- The knob by which two gloved fingers set a pipette's volume. Heights in mm from its underside.
- Hub: a tube 10 across, rising to 6.6, with two opposite slots that may be used for drive, 2.6 wide at the top and narrowing evenly to 2.3 at −7.7. Down in each slot a wall stands 4.85 from the axis between −5.9 and −1.9, with an open window below it to −7.7.
- Plunger stem: 7.3 across, slides through the middle. The button above comes down to 10.1.
- Fixed nut below, round the hub: 20.5 across, bore 10.6, top at −0.4.
- Torque up to 100 N·mm, where a clutch slips.
- Goes on by hand and comes off by a firm pull.
- Ethanol, 121 °C steam.
- 20,000 a year.

Drive and fastening can share the hub's slots. Two arms, 2.4 mm wide at the top, hang down in them. At 100 N·mm each pushes with roughly 11 N on its slot.

Each arm ends in a barb that reaches 5.2 mm from the axis, so it bends 0.35 mm to pass the wall. With 0.9 mm of thickness and 6.3 mm of free length, the strain is 1.5 × 0.9 × 0.35 / 6.3² = 1.2%. The barb's upper face is sloped, so a firm pull frees it.

The rim is 21.5 mm across, which turns 100 N·mm into 9 N at the fingers, and 12 slanted flutes give grip. The top ends at 8.8 mm, 1.3 mm below the lowest button position. The bore is 7.7 mm, clear of the stem.

I mould it in PP-GF30, cored from below to avoid a thick rim. Two slides form the arms' backs and barbs.

CAD program (build123d, mm):

```python
"""Volume wheel."""

from build123d import *

CLUTCH_H = 97
CLUTCH_L = 3.5
HUB_H = CLUTCH_H + CLUTCH_L
HUB_L = 17.5
ARM_W, ARM_R, BARB, BARB_H, BARB_L = 2.4, 4.8, 0.4, 105.4, 1.5  # the volume wheel's snap arms in the hub
WHEEL_H, WHEEL_R, WHEEL_L, WHEEL_FLUTES = 111.4, 10.75, 8.8, 12


def outline(plane, *points):
    """A closed sketch through (u, v) or (u, v, corner radius)."""
    with BuildSketch(plane) as sketch:
        Polygon(*[p[:2] for p in points], align=None)
        for u, v, radius in (p for p in points if len(p) == 3):
            fillet(sketch.vertices().sort_by_distance((u, v, 0))[0], radius)
    return sketch.sketch


def profile(*points):
    """The half section (r, z) of a round piece."""
    return outline(Plane.XZ, *points)


def arm_slab(top, width):
    """The room that the volume wheel's arms take across the hub, narrowing downward from a height."""
    return outline(Plane.YZ, (-width / 2, top), (0.2 - width / 2, top - 19), (width / 2 - 0.2, top - 19), (width / 2, top))


socket, barb = HUB_H + HUB_L - WHEEL_H, BARB_H - WHEEL_H
with BuildPart() as wheel:
    revolve(profile((9.4, 0), (WHEEL_R, 0), (WHEEL_R - 0.05, 0.8), (9.4, 6.2, 6), (5.6, WHEEL_L, 2), (3.85, WHEEL_L),
                    (3.85, socket), (5.03, socket), (5.11, 0), (6.2, 0), (6.3, 3.3), (7.3, 3.3)))
    with BuildPart(mode=Mode.PRIVATE) as flute:
        with Locations(Location((10.2, 0, 6), (0, -31, 0))):
            Cylinder(2.2, 14)
    with PolarLocations(0, WHEEL_FLUTES, 7):
        add(flute.part, mode=Mode.SUBTRACT)
    with BuildPart():  # two arms drive the hub and snap into it; a firm pull frees them
        revolve(profile((3.85, socket), (3.98, barb - BARB_L), (ARM_R, barb - BARB_L), (ARM_R + BARB, barb - 0.5),
                        (ARM_R + BARB, barb - 0.2), (ARM_R, barb), (ARM_R, 0), (5.5, 0), (5.5, socket)))
        extrude(arm_slab(socket, ARM_W), 6, both=True, mode=Mode.INTERSECT)

result = wheel.part
```
